- Leads water or liquid feed from a sprayer's boom down to one nozzle.
- Datum: the mouth of the upper fitting, which faces down.
- The lower fitting faces up on the same axis, with its mouth 583.4 mm below.
- Both are compression fittings for 5/16 in (7.94 mm) tube, with sockets 15 mm deep.
- Flow 1.35 L/min; pressure up to 4 bar.
- The nozzles' weight is carried separately. If a nozzle catches on something, this part should give way before the boom does.
- Fertiliser inside and out, sun, constant shaking.
- 180 a year.

Liquid feed attacks plain steel, and a ferrule needs a firm wall to bite on. Stainless 304 tube meets both demands. It comes in the fittings' 7.94 mm size, so it is only sawn to length and deburred.

The length is 611.4 mm: 583.4 mm between the mouths and 14 mm in each socket. This leaves 1 mm at either end, so a slightly long cut does not push the fittings apart.

A 1 mm wall leaves a 5.9 mm bore. At 1.35 L/min the liquid runs at 0.8 m/s, so little pressure is lost. At 4 bar the wall sees under 2 MPa. So thin a tube also bends when a nozzle catches, and is cheap to replace.

The part in CadQuery (millimetres):

```python
"""Drop tube, upright, with its lower end at z = 0; the upper fitting's mouth, the brief's datum, is at z = 597.4."""

import cadquery as cq

TUBE = 44.45
CARRIAGE_TOP = 1305
BOOM_Z = CARRIAGE_TOP - TUBE / 2
CLAMP_HIGH = 50.8
DROP_D = 7.938
DROP_WALL = 1
DROP_PLAY = 1
FITTING_HIGH = 18
FITTING_SOCKET = 15
NOZZLE_Z = 614
BODY_HIGH = 24
DROP_Z = NOZZLE_Z + BODY_HIGH + FITTING_HIGH - FITTING_SOCKET + DROP_PLAY
DROP_LONG = BOOM_Z - CLAMP_HIGH / 2 - FITTING_HIGH + FITTING_SOCKET - DROP_PLAY - DROP_Z

tube = (
    cq.Workplane("XY")
    .circle(DROP_D / 2)
    .circle(DROP_D / 2 - DROP_WALL)
    .extrude(DROP_LONG)
)

result = tube
```
